A push arm that bends saplings ahead of a mulching head would swing up about its pivot if nothing held it down; this link ties it to the head's side. It joins two M12 bolts 355 mm apart, and the plates it lies against at both ends have their faces in one plane. The worst stem push of 2,500 N, taken by one arm with the head raised, puts 4.1 kN of pull into the link. Stems and bark scrape along it outdoors. Two per machine makes 200 a year.

With both seats in one plane and a straight pull between them, the link is a flat bar with two holes and needs no bend or joggle. It is 50 mm wide and 15 mm thick, in S355.

The pull alone would allow far less: across a 13.5 mm hole, 4.1 kN / (36.5 × 15 mm²) is 7.5 MPa, and the bolt bears on the hole with 23 MPa.

The bar runs 25 mm past each hole, and its corners are rounded by 18 mm so that stems slide off instead of catching. It is plasma-cut from plate, and the holes are drilled to hold their 354.8 mm spacing. Both ends are alike, so it cannot be fitted the wrong way round.

CAD program (FreeCAD, mm):

```python
"""Brace."""

import math
import FreeCAD as App
import Part
from FreeCAD import Vector

BRACE_BOLT = (202, 58)
ARM_BOLT = (-2, 248)
PUSH_T = 15
PUSH_ANGLE = 26.5
PUSH_HOLES = [338, 402, 466]
BRACE_W = 50
CLEAR = {3: 3.4, 4: 4.5, 5: 5.5, 6: 6.6, 8: 9, 10: 11, 12: 13.5, 14: 15.5, 16: 17, 20: 21}


def radial(r, angle, at=(0, 0)):
    return (at[0] + r * math.cos(math.radians(angle)), at[1] + r * math.sin(math.radians(angle)))


def holes(d, points):
    """Round holes."""
    return [Part.makeCylinder(d / 2, PUSH_T + 2, Vector(x, y, -1)) for x, y in points]


BRACE_TOP = radial(PUSH_HOLES[0], PUSH_ANGLE, ARM_BOLT)


def make_brace():
    length = math.dist(BRACE_BOLT, BRACE_TOP)
    brace = Part.makeBox(length + BRACE_W, BRACE_W, PUSH_T, Vector(-BRACE_W / 2, -BRACE_W / 2, 0))
    corners = [e for e in brace.Edges if e.BoundBox.ZLength > PUSH_T / 2]
    brace = brace.makeFillet(18, corners)
    return brace.cut(holes(CLEAR[12], [(0, 0), (length, 0)]))


result = make_brace()
Part.show(result)
```
